This joint connects a horizontal slide tube on an excavator's seat to an upright that hangs in front of the cushion. The datum is the joint's cross axis, with distances measured rearward.
- The upright is a 22.2 mm tube, with a hole for an M8 bolt on the datum. Inside it is a solid plug with 0.2 mm of play, so it can be squeezed. Its top stands 16 mm above the datum.
- Its angle must be settable by 15° either way, and then hold against 14 N m.
- The slide is a 17.46 mm tube that starts at 22 mm and has a side-to-side hole for an M6 bolt at 33 mm.
- A 22.2 mm rail ends at 44 mm.
- The cushion's top is 14.3 mm below the axis.
- Fore-and-aft load is 320 N.
- 40 a year, for wet and dusty cabs.

Two tubes meet at right angles, and one of them must turn and then lock. A fork does both. I mill it from a 6061-T6 block in four set-ups, since 40 a year pay for no casting tools.

The slot is 22.4 mm wide, so the upright enters with 0.2 mm of play, and the M8 bolt pulls the two 5.5 mm ears on to it. Closing that play and the plug's bends each ear by 0.2 mm over a length of 16 mm, which takes about 4 kN of the bolt's pull. So the bolt, of stainless class 80, is tightened to 12 kN, and 8 kN reaches the tube. With friction of 0.15 on the tube's two sides and a mean radius of about 8 mm, that holds 19 N m against the 14 N m asked. That friction is still to be tested.

Bending the ears that far puts about 440 MPa on their roots by the elastic sum, and 6061-T6 yields at about 276 MPa. So the first tightening leaves each ear bent in by about 0.02 mm. The tube still enters, and later tightenings only spring the ears. But the corners of the slot's floor are drawn sharp and could crack there, so they must get a 1 mm radius.

The slot's floor lies 4.9 mm behind the tube, which leaves about 17° of swing. Behind a 6 mm web, a 17.6 mm blind bore takes 22 mm of the slide, crossed by its M6 bolt. The body is 28.6 mm high there, so it just reaches the cushion.

CAD program (build123d, mm):

```python
"""Knuckle fork."""

import math
from build123d import *

X = Vector(1, 0, 0)
Y = Vector(0, 1, 0)
CLEAR = {3: 3.4, 4: 4.5, 5: 5.5, 6: 6.6, 8: 9}
DRILL_POINT = 140
LEAD_IN = 0.5
SLIP = 22.4
BLOCK = 28.575
PIN_HOLE = 8.2
SLIDE_BORE = 17.6
SLIDE_FRONT = 22
FORK_W, FORK_R, FORK_L, FORK_SLOT, FORK_BOLT = 33.4, 18, 44, 16, 33


def facing(at, along, across=None):
    """A place at a point, with its z along a direction."""
    return Plane(at, x_dir=across, z_dir=along).location


def hole(at, along, d, depth, lead=0, point=False):
    """Cuts a round hole from a face: lead is the chamfer at its mouth, point leaves the drill's cone."""
    r = d / 2
    mouth = [(r + lead, 0), (r, lead)] if lead else [(r, 0)]
    tip = depth + (r / math.tan(math.radians(DRILL_POINT / 2)) if point else 0)
    half = Face(Wire.make_polygon([(a, 0, b) for a, b in [(0, 0), *mouth, (r, depth), (0, tip)]]))
    add(facing(at, along) * Solid.revolve(half, 360, Axis.Z), mode=Mode.SUBTRACT)


def through(at, along, d, length=80):
    """Cuts a round hole both ways from a point."""
    hole(Vector(at) - along * length / 2, along, d, length)


with BuildPart() as fork:
    with BuildSketch(Plane.YZ) as side:
        Circle(FORK_R)
        Rectangle(FORK_L, BLOCK, align=(Align.MIN, Align.CENTER))
        fillet(side.vertices().filter_by(lambda v: 1 < v.X < FORK_R), 10)
    extrude(amount=FORK_W / 2, both=True)
    with Locations((0, FORK_SLOT, 0)):
        Box(SLIP, FORK_L, FORK_L, align=(Align.CENTER, Align.MAX, Align.CENTER), mode=Mode.SUBTRACT)
    hole((0, FORK_L, 0), -Y, SLIDE_BORE, FORK_L - SLIDE_FRONT, lead=LEAD_IN)
    through((0, 0, 0), X, PIN_HOLE)
    through((0, FORK_BOLT, 0), X, CLEAR[6])

result = fork.part
```
